Inside a 7.9 mm square power pole, a copper contact must be pressed toward its mate. This part supplies the force. Four a pack, 160,000 a year.

Datum: centre of the pole's front face; x rearward, y toward the contact, mm.

- Preload under the contact's nose: at least 6 N, upward at x 1.8, y -0.8; between mated contacts it makes about 11 N. The nose ends in a hook whose inside is at x 1.5 and whose end is at y -1.7. The contact is pushed in from behind, over the fitted spring, and must be kept from backing out.
- The nylon housing's floor is at y -2.7 behind x 16 and rises to -2.3 at the front. Room across: 4.2 at the front, 6.25 from x 16.4 to 24.6, where grooves 0.54 high hold both edges.
- The contact's foot rests at y -2.2.
- The housing can be heat-formed up to 0.45 high from its floor, at x 20.9.
- The force must last five years beside warm copper.

Stainless spring steel 301 keeps its force when warm, and a flat leaf suits a slot this shallow. The strip is 0.5 mm thick, which fits the 0.54 grooves and brings its top to y -2.2.

The root is 6.2 mm wide and 6.8 long and lies in the grooves. A 2.5 mm hole at x 20.9 takes a lug of heat-formed nylon, so the root can't slide out. The leaf is 3.8 mm wide and ends at x 1.75 inside the contact's hook, which stops the contact from backing out.

The shape given is the seated one. The die raises the leaf 4.5° further, about 1.1 mm at the tip. With a rigid root, 3EIδ/L³ over 14.3 mm gives 8.8 N; allowing for give at the root I expect about 7, to be tested. The bend is loaded most as the contact enters: the hook presses the tip 0.9 mm below its seat, 2 mm from free. At the expected stiffness that takes about 12.5 N and puts 1,130 MPa on the bend, more than mating does; with a rigid root it would be 1,400. Full-hard 301 may yield at 965, so the strip must be of the extra-hard spring temper, at least 1,700 MPa tensile, and the force is to be tested after a contact has been pushed in. Its inside radius is 2 mm, four thicknesses.

The model, in CadQuery:

```python
"""Pole spring."""

import math

import cadquery as cq

POLE = 7.9
FLOOR_Y = -2.7
SPRING_T = 0.5
SEAT_Y = FLOOR_Y + SPRING_T
SPRING_R = 2
LEAF_W = 3.8
BEND_X = 16
ROOT_X = 16.4
ROOT_L = 6.8
ROOT_W = 6.2
LUG_X = 20.9
LUG_D = 2.5
LEAF = ((ROOT_X + ROOT_L, SEAT_Y - SPRING_T / 2), (BEND_X, SEAT_Y - SPRING_T / 2), (1.75, -1.05))


def strip(middle, thickness, radius, width):
    """A strip bent along a middle line in the xy plane."""
    (root_x, root_y), (bend_x, bend_y), (tip_x, tip_y) = middle
    half = thickness / 2
    angle = math.atan2(tip_y - bend_y, bend_x - tip_x)
    dx, dy = half * math.sin(angle), half * math.cos(angle)
    center_x = bend_x + (radius + half) * math.tan(angle / 2)
    center_y = bend_y + radius + half

    def on_bend(r, turn):
        return (center_x - r * math.sin(turn), center_y - r * math.cos(turn))

    inner, outer = radius, radius + thickness
    return (
        cq.Workplane("XY")
        .moveTo(root_x, root_y + half)
        .lineTo(*on_bend(inner, 0))
        .threePointArc(on_bend(inner, angle / 2), on_bend(inner, angle))
        .lineTo(tip_x + dx, tip_y + dy)
        .lineTo(tip_x - dx, tip_y - dy)
        .lineTo(*on_bend(outer, angle))
        .threePointArc(on_bend(outer, angle / 2), on_bend(outer, 0))
        .lineTo(root_x, root_y - half)
        .close()
        .extrude(width / 2, both=True)
    )


# Leaf and root.
plan = (
    cq.Workplane("XZ")
    .moveTo(ROOT_X / 2, 0)
    .rect(ROOT_X, LEAF_W)
    .extrude(POLE, both=True)
    .moveTo(ROOT_X + ROOT_L / 2, 0)
    .rect(ROOT_L, ROOT_W)
    .moveTo(LUG_X, 0)
    .circle(LUG_D / 2)
    .extrude(POLE, both=True)
)

result = strip(LEAF, SPRING_T, SPRING_R, POLE).intersect(plan)
```
